- Joins a landing leg to the underside of a drone's hub.
- Datum: z = 0 is the hub plate's underside; x runs outward from the craft's centre.
- Hub: two M3 bolts, at (48.0, 9.6) and (64.6, 16.5).
- Leg: a flat 2 mm plate. The face that meets the bracket crosses z = 0 at y = −4.5 and leans 12.5 degrees from upright, so that the foot lies towards +y. Its two M3 holes are at x = 69 and 79, 11.8 mm down the slope.
- Load: in a hard landing the foot, at (125, 19, −110), is pushed up with about 140 N. The bracket must spring back.
- Outdoors, on damp grass at times.
- 600 a year of this hand.

The foot stands 60 mm outside the outer bolt, so 140 N makes 8.4 N m there. On about 17 mm of 2 mm plate that is some 740 MPa, and the leg's sideways lean adds to it. No aluminium sheet takes this, so the bracket is C45, hardened after bending to yield at about 1,200 MPa. By estimate the peak is 900 to 1,100, and a drop test has to confirm it.

Laser cutting and one bend suit 600 a year. The bend turns through 102.5 degrees, which gives the leg its lean, with a 3 mm inside radius.

The flange is 20 mm wide and reaches 17 mm down the leg; both screws sit 5 mm from its edges. The base spreads sideways from the flange to reach the two hub bolts, with rounded corners throughout, since a sharp one would start a crack in hard steel.

A rust pit would start one too, and C45 rusts on damp grass; blackening alone doesn't prevent it. So the bracket gets a zinc-flake coat of about 0.01 mm, which the 3.2 mm holes have room for. It goes on after hardening and cures below the tempering temperature, so the steel keeps its strength. Electroplated zinc is the wrong choice here, as its bath can let hydrogen into steel this hard and make it brittle. An acid pickle can do the same, so the steel is blasted clean before it is coated.

The model, in build123d:

```python
"""Leg bracket A. Bolted under the hub by two clamp bolts; x runs along the bay, and its top face is z = 0.
Hardened C45 with a zinc-flake coat of about 0.01 mm, which isn't drawn."""

import math
from build123d import *

ROTORS = 8
STEP = 360 / ROTORS
BAY = STEP / 2  # a bay lies midway between two arms
M3_CLEAR = 3.2
CLAMP_BOLTS = 19
CLAMP_RADII = (48, 66)
LEG_T, LEG_LEAN, LEG_OFFSET = 2, 12.5, -5.5
LEG_SCREWS = [(69, -12), (79, -12)]
BRACKET_T, BRACKET_BEND_R, BRACKET_SPAN, BRACKET_DEPTH = 2, 3, (64, 84), 17  # spring-tempered: with the legs it is meant to take a 100 mm drop


def sin(a):
    return math.sin(math.radians(a))


def cos(a):
    return math.cos(math.radians(a))


def tan(a):
    return math.tan(math.radians(a))


def turned(x, y, angle):
    return x * cos(angle) - y * sin(angle), x * sin(angle) + y * cos(angle)


def rounded_outline(corners):
    """A face through corners (x, y, radius)."""
    with BuildSketch(mode=Mode.PRIVATE) as sketch:
        with BuildLine():
            Polyline(*[c[:2] for c in corners], close=True)
        make_face()
        for x, y, radius in corners:
            if radius:
                fillet(sketch.vertices().sort_by_distance((x, y, 0))[0], radius)
    face = sketch.sketch.face()
    return face if face.normal_at().Z > 0 else -face


BRACKET_BEND = 90 + LEG_LEAN
BRACKET_CORNER = LEG_OFFSET + LEG_T / 2 / cos(LEG_LEAN)  # where the flange's outer face would meet the plate
BRACKET_SETBACK = (BRACKET_BEND_R + BRACKET_T) * tan(BRACKET_BEND / 2)
BRACKET_ROOT = BRACKET_CORNER + BRACKET_SETBACK
BRACKET_HOLES = [turned(r, -CLAMP_BOLTS / 2, BAY) for r in CLAMP_RADII]
BRACKET_BASE = [(BRACKET_SPAN[1], BRACKET_ROOT, 0), (BRACKET_SPAN[1], 6, 2), (66, 23.5, 4), (41, 13.5, 3.5), (44, 4.5, 3.5),
                (BRACKET_SPAN[0], 4.5, 2), (BRACKET_SPAN[0], BRACKET_ROOT, 0)]


def bracket_flange():
    """The outer face of a bracket's flange: x along the bay, y up the leg from the end of the bend, z toward the leg."""
    start = (0, BRACKET_CORNER + BRACKET_SETBACK * sin(LEG_LEAN), -BRACKET_SETBACK * cos(LEG_LEAN))
    return Plane(start, x_dir=(1, 0, 0), z_dir=(0, -cos(LEG_LEAN), -sin(LEG_LEAN)))


BRACKET_DROP = BRACKET_SETBACK + LEG_T / 2 * tan(LEG_LEAN)  # down the leg, to where the flange turns flat

near, far = BRACKET_SPAN
bottom = BRACKET_DROP - BRACKET_DEPTH
with BuildPart() as part:
    with BuildSketch():
        add(rounded_outline(BRACKET_BASE))
        with Locations(*BRACKET_HOLES):
            Circle(M3_CLEAR / 2, mode=Mode.SUBTRACT)
    extrude(amount=-BRACKET_T)
    with BuildSketch(Plane.XZ.offset(-BRACKET_ROOT)):
        with Locations(((near + far) / 2, -BRACKET_T / 2)):
            Rectangle(far - near, BRACKET_T)
    revolve(axis=Axis((0, BRACKET_ROOT, -BRACKET_T - BRACKET_BEND_R), (1, 0, 0)), revolution_arc=BRACKET_BEND)
    with BuildSketch(bracket_flange()):
        add(rounded_outline([(near, 0, 0), (near, bottom, 3), (far, bottom, 3), (far, 0, 0)]))
        with Locations(*[(x, y + BRACKET_DROP) for x, y in LEG_SCREWS]):
            Circle(M3_CLEAR / 2, mode=Mode.SUBTRACT)
    extrude(amount=-BRACKET_T)

result = part.part
```
